This part carries a robot's camera head and tilts with it. Datum: the tilt axis, along x (left positive); the head looks to -y, z up.

- Tilt servo, which moves with the part: body x -10.6 to 12.1, y ±6.1, z -6.1 to 16.7. Its ears' faces lie at x -3.8, with screw holes at z -8.6 and 19.2, y 0.
- Left support: a fixed 4 mm pin, x 12.7 to 14.8, from an arm whose face is at 14.8.
- Both arms have 5.2 mm radius ends round the axis, x 14.8 to 17.3 on each side.
- The head's back plate, a sheet 2.6 to 3.4 thick, has its rear face at y -10.3. It has slots 3 x 14.4 centred at x ±16.55, z 7.5, and 2.5 mm holes at x 5, z 22 and -9.
- Pupils carry the car by its head: 18 N.
- 1,000 a year.

Snap tabs, screw bosses, servo lugs and a pivot lug all grow from one 2 mm plate, so this is a nylon moulding. The core forms the tabs; two slides form the barbs and the cross holes.

The plate's rear face lies at y -6.3: 0.2 from the servo and 1.1 outside the arms' round ends. Two 4 mm lugs stand behind the servo's ears with 1.6 holes for tapping screws. A third lug, x 12.4 to 14.5, runs on the fixed pin with a 4.3 hole.

Two tabs, 14 wide and 1.2 thick, snap through the back plate's slots and locate it; 1.6 mm slots beside them let them spring. Sheet thickness varies too much for the snap to hold the plate tight, so two 2.2 mm screws draw it onto 2 mm pads. Their pilots run 7 mm through pad, plate and boss. With about 4.7 mm of full thread in one screw, 18 N shears the nylon at about 0.6 MPa.

CAD program (CadQuery, mm):

```python
"""Tilt platform. Origin: on the tilt axis. The servo lies against its back; two tabs snap into the head's back plate and locate it, and two screws hold it."""

import math
import cadquery as cq

SIDES = (1, -1)
SERVO_L = 22.8
SERVO_NOSE = 6.1
EAR_PITCH = 27.8
SERVO_MID = SERVO_NOSE - SERVO_L / 2
HORN_TOP = 15
HORN_T = 1.5
ARM_OUT = 17.3
PIVOT_HOLE = 4.3
TILT_SERVO_X = HORN_TOP - HORN_T - ARM_OUT
DRAFT = 0.7
PLATFORM_W, PLATFORM_T, PLATFORM_Y, PLATFORM_TOP, PLATFORM_STEP, PLATFORM_BOTTOM = 36, 2, -6.3, 27, -3, -11.5
LUG_T, PIVOT_LUG, PAD_H, PAD_ZS = 4, (12.4, 14.5), 2, (22, -9)
BOSS_X = 5
BOSS_D = 4.6
BOSS_H = 3
BOSS_PILOT = 1.7
GRIP_W, GRIP_T, GRIP_L, GRIP_Z, BARB = 14, 1.2, 14, 7.5, 0.7
BACK_T = 3
BACK_Y = PLATFORM_Y - PLATFORM_T - PAD_H


def both_sides(places):
    return [(side * x, y) for x, y in places for side in SIDES]


def lean(depth, angle=DRAFT):
    """How far a drafted wall moves in over that depth."""
    return depth * math.tan(math.radians(angle))


EAR_ZS = [-SERVO_MID + end * EAR_PITCH / 2 for end in (-1, 1)]
CATCH_Y = BACK_Y - BACK_T + 0.05  # each barb's 45 degree back bears on its slot's edge, and takes up a thick sheet

half, face, left = PLATFORM_W / 2, PLATFORM_Y - PLATFORM_T, TILT_SERVO_X - 4
tip, bosses = face - GRIP_L, [(BOSS_X, z) for z in PAD_ZS]

pivot = (
    cq.Workplane("YZ", origin=(PIVOT_LUG[1], 0, 0))
    .moveTo(PLATFORM_Y, -8)
    .lineTo(0, -4)
    .threePointArc((4, 0), (0, 4))
    .lineTo(PLATFORM_Y, 9)
    .close()
    .moveTo(0, 0)
    .circle(PIVOT_HOLE / 2)
    .extrude(-3)
    .intersect(
        cq.Workplane("XY")
        .polyline([(PIVOT_LUG[0], PLATFORM_Y), (PIVOT_LUG[1], PLATFORM_Y), (PIVOT_LUG[1], 4), (PIVOT_LUG[0] + lean(4 - PLATFORM_Y), 4)])
        .close()
        .extrude(10, both=True)
    )
)

tab = (
    cq.Workplane("XY", origin=(0, 0, GRIP_Z))
    .polyline([(half - GRIP_T, face), (half - GRIP_T + lean(GRIP_L), tip), (half - 0.3, tip), (half - 0.05, CATCH_Y - 4), (half + BARB, CATCH_Y - BARB - 0.5),
               (half + BARB, CATCH_Y - BARB), (half, CATCH_Y), (half, face)])
    .close()
    .extrude(GRIP_W / 2, both=True)
    .intersect(
        cq.Workplane("YZ", origin=(0, 0, GRIP_Z))
        .polyline([(face, -GRIP_W / 2), (face, GRIP_W / 2), (tip, GRIP_W / 2 - lean(GRIP_L)), (tip, lean(GRIP_L) - GRIP_W / 2)])
        .close()
        .extrude(PLATFORM_W)
    )
)

platform = (
    cq.Workplane("XZ", origin=(0, PLATFORM_Y, 0))
    .polyline([(-half, PLATFORM_STEP), (left, PLATFORM_STEP), (left, PLATFORM_BOTTOM), (PIVOT_LUG[1], PLATFORM_BOTTOM), (PIVOT_LUG[1], PLATFORM_STEP),
               (half, PLATFORM_STEP), (half, PLATFORM_TOP), (-half, PLATFORM_TOP)])
    .close()
    .extrude(PLATFORM_T)
    .edges("|Y and >Z")
    .fillet(8)
    .edges("|Y and <Z")
    .fillet(2)
)
slots = (  # slots that let the tabs spring
    cq.Workplane("XZ", origin=(0, PLATFORM_Y, 0))
    .pushPoints(both_sides([(half - 2.4, GRIP_Z)]))
    .rect(1.6, GRIP_W + 3)
    .extrude(PLATFORM_T)
)
platform = platform.cut(slots).union(tab).union(tab.mirror("YZ"))

pads = (  # pads that the back plate bears on
    cq.Workplane("XZ", origin=(0, face, 0))
    .pushPoints([(0, PAD_ZS[0]), ((left + PIVOT_LUG[1]) / 2, PAD_ZS[1])])
    .rect(18, 1.2)
    .extrude(PAD_H)
)
pad_bosses = cq.Workplane("XZ", origin=(0, face, 0)).pushPoints(bosses).circle(BOSS_D / 2).extrude(PAD_H)
rear_bosses = (  # the screws' bosses run on behind
    cq.Workplane("ZX", origin=(0, PLATFORM_Y, 0))
    .pushPoints([(z, x) for x, z in bosses])
    .circle(BOSS_D / 2)
    .extrude(BOSS_H, taper=DRAFT)
)
pilots = (
    cq.Workplane("XZ", origin=(0, BACK_Y, 0))
    .pushPoints(bosses)
    .circle(BOSS_PILOT / 2)
    .extrude(-(PAD_H + PLATFORM_T + BOSS_H))
)
platform = platform.union(pads).union(pad_bosses).union(rear_bosses).cut(pilots)

for z, way in zip(EAR_ZS, (-1, 1)):  # lugs for the servo's ears
    lug = (
        cq.Workplane("YZ", origin=(TILT_SERVO_X, 0, 0))
        .moveTo(PLATFORM_Y, z - way * 2.3)
        .lineTo(0, z - way * 2.1)
        .threePointArc((2.1, z), (0, z + way * 2.1))
        .lineTo(PLATFORM_Y, z + way * 2.8)
        .close()
        .moveTo(0, z)
        .circle(0.8)
        .extrude(LUG_T)
    )
    platform = platform.union(lug)

result = platform.union(pivot)
```
